A 5/2 air valve for 2 to 8 bar needs its body, 20,000 a year. Datum: its centre, x lengthwise, y toward the fittings, z up.

A 9.9 mm spool on y -3.5 shifts 2.25 mm either way. Its six seals, 10.2 mm across and 1.5 wide, sit at ±1.75, ±14.25 and ±21.75 from its middle. A pilot (x -25) and a cover (x 25) each take two M3 screws at y/z 13.5/7.2 and -13.5/-7.2. The pilot draws supply at y -14.6, z 0, over a 2x1 O-ring. At y 17.5 enter the G1/4 inlet (x 0) and two G1/8 silencers (x ±18). The block below, at z -11, has outlets at x ±8, y 0, with 5.1x1.6 O-rings, and M4 threads at x/y -9.8/12.5 and 9.8/-12.5, screwed from above. Main passages are at least 4.5 mm. Splashing water, -10 to 50 °C.

The body is a 50 × 35 × 22 mm piece of 6061-T6 bar, sawn, milled and bored.

The spool's 10 mm bore runs right through and squeezes the 10.2 mm seals. Five ring chambers join it to the ports. Every chamber edge has a 22° ramp, so a seal that crosses it meets no sharp corner.

Supply and exhaust chambers are 12.4 mm across, the two outlet chambers only 10.5 mm. The inlet's hole ends just short of them: 10.5 mm leaves a 1.2 mm wall, while 12.4 mm would leave 0.25 mm.

The inlet's 4.5 mm throat crosses the supply chamber and runs on to y -14.6. There it meets a 2.3 mm gallery to the pilot, so one drilling feeds both.

The exhaust throats lie 2.1 mm inward of the silencer threads, to meet their chambers. 

Slots 4.2 mm deep sink the M4 screw heads.

CAD program (CadQuery, mm):

```python
"""Valve body."""

from math import radians, tan
import cadquery as cq

# Named planes whose normals are the ways of the holes
PX = "YZ"
NX = "ZY"
PY = "ZX"
NY = "XZ"
PZ = "XY"


class Thread:
    def __init__(self, d, pitch, core):
        self.d = d
        self.pitch = pitch
        self.core = core


class Holes:
    """Like holes: their mouths, their way, and size and depth at full diameter."""

    def __init__(self, name, at, way, d, depth, thread=None, tapped=0, point=140):
        self.name = name
        self.at = at
        self.way = way
        self.d = d
        self.depth = depth
        self.thread = thread
        self.tapped = tapped
        self.point = point

    @property
    def tip(self):
        return self.depth + self.d / 2 * tan(radians(90 - self.point / 2))


M3 = Thread(3, 0.5, 2.5)
G18, G14 = Thread(9.73, 0.907, 8.8), Thread(13.16, 1.337, 11.8)  # ISO 228 G1/8 and G1/4
RECESS = 1.25
PORT_THREAD = 12.5
VALVE_L = 50
VALVE_W = 35
VALVE_H = 22
END, SIDE, TOP = VALVE_L / 2, VALVE_W / 2, VALVE_H / 2
EXHAUST_X, NOTCH, NOTCH_H = 18, 8, 4.2
VALVE_SCREWS = [(-9.8, 12.5), (9.8, -12.5)]
END_SCREWS = [(13.5, 7.2), (-13.5, -7.2)]
SPOOL_Y = -3.5
SPOOL_BORE = 10
CHAMBER = 12.4
OUTLET = 10.5
PITCH = 8
THROAT = 4.5
THROAT_X = 15.9
CHAMBERS = [(CHAMBER, -17.4, -13.8), (OUTLET, -10.5, -5.5), (CHAMBER, -2.2, 2.2), (OUTLET, 5.5, 10.5), (CHAMBER, 13.8, 17.4)]
RAMP, RAMP_RUN, MOUTH = 10.9, 1.25, 0.4  # a ramp of 22 degrees leads the seals over each chamber's edges
GALLERY_Y = -14.6
GALLERY_RECESS = 0.8
VALVE_PORTS = [
    Holes("inlet G1/4", [(0, SIDE, 0)], NY, G14.core, 14.55, G14, PORT_THREAD, 180),
    Holes("exhausts G1/8", [(x, SIDE, 0) for x in (-EXHAUST_X, EXHAUST_X)], NY, G18.core, 10.5, G18, 8.5, 180),
    Holes("exhaust throats", [(x, SIDE, 0) for x in (-THROAT_X, THROAT_X)], NY, THROAT, SIDE - SPOOL_Y),
    Holes("inlet throat, on to the pilot gallery", [(0, SIDE, 0)], NY, THROAT, SIDE - GALLERY_Y)]
VALVE_FACE = [
    Holes("valve screws", [(x, y, -TOP) for x, y in VALVE_SCREWS], PZ, 4.3, VALVE_H - NOTCH_H + 0.2),
    Holes("outlets", [(x, 0, -TOP) for x in (-PITCH, PITCH)], PZ, 4.5, TOP),
    Holes("seal recesses", [(x, 0, -TOP) for x in (-PITCH, PITCH)], PZ, 8.3, RECESS, point=180)]
GALLERY_SEAL = Holes("gallery seal recess", [(-END, GALLERY_Y, 0)], PX, 4, GALLERY_RECESS, point=180)
VALVE_SMALL = [
    *[Holes("end screws", [(x, y, z) for y, z in END_SCREWS], way, M3.core, 9.5, M3, 8.5, 118)
      for x, way in ((-END, PX), (END, NX))],
    Holes("pilot gallery", [(GALLERY_RECESS - END, GALLERY_Y, 0)], PX, 2.3, END - 2.5, point=118),
    Holes("side hole", [(13.5, -SIDE, -7.2)], PY, 1.5, 2, point=118)]  # blind


def spool_bore():
    """The bore along x, with its mouths, chambers and ramps."""
    line = [(-END, 0), (-END, SPOOL_BORE + MOUTH), (MOUTH - END, SPOOL_BORE)]
    for d, x0, x1 in CHAMBERS:
        top = min(d, RAMP)
        run = RAMP_RUN * (top - SPOOL_BORE)
        line += [(x0 - run, SPOOL_BORE), (x0, top), (x0, d), (x1, d), (x1, top), (x1 + run, SPOOL_BORE)]
    line += [(END - MOUTH, SPOOL_BORE), (END, SPOOL_BORE + MOUTH), (END, 0)]
    points = list(dict.fromkeys((x, d / 2) for x, d in line))
    return (
        cq.Workplane("XY", origin=(0, SPOOL_Y, 0))
        .polyline(points).close()
        .revolve(360, (0, 0), (1, 0))
    )


def drill(body, *each):
    for h in each:
        line = [(0, 0)]
        if h.thread:
            line += [(h.thread.d / 2, 0), (h.thread.d / 2, h.tapped), (h.d / 2, h.tapped)]
        else:
            line += [(h.d / 2, 0)]
        line += [(h.d / 2, h.depth), (0, h.tip)]
        tool = cq.Workplane("XZ").polyline(line).close().revolve(360, (0, 0), (0, 1)).val()
        for at in h.at:
            body = body.cut(cq.Workplane(obj=tool.moved(cq.Plane.named(h.way, at).location)))
    return body


body = cq.Workplane("XY").box(VALVE_L, VALVE_W, VALVE_H).cut(spool_bore())
for x, y in VALVE_SCREWS:
    notch = (
        cq.Workplane("XY", origin=(x, 2 * y, TOP))
        .slot2D(2 * abs(y) + NOTCH, NOTCH, 90)
        .extrude(-NOTCH_H)
    )
    body = body.cut(notch)
body = drill(body, *VALVE_PORTS, *VALVE_FACE, GALLERY_SEAL, *VALVE_SMALL)

result = body
```
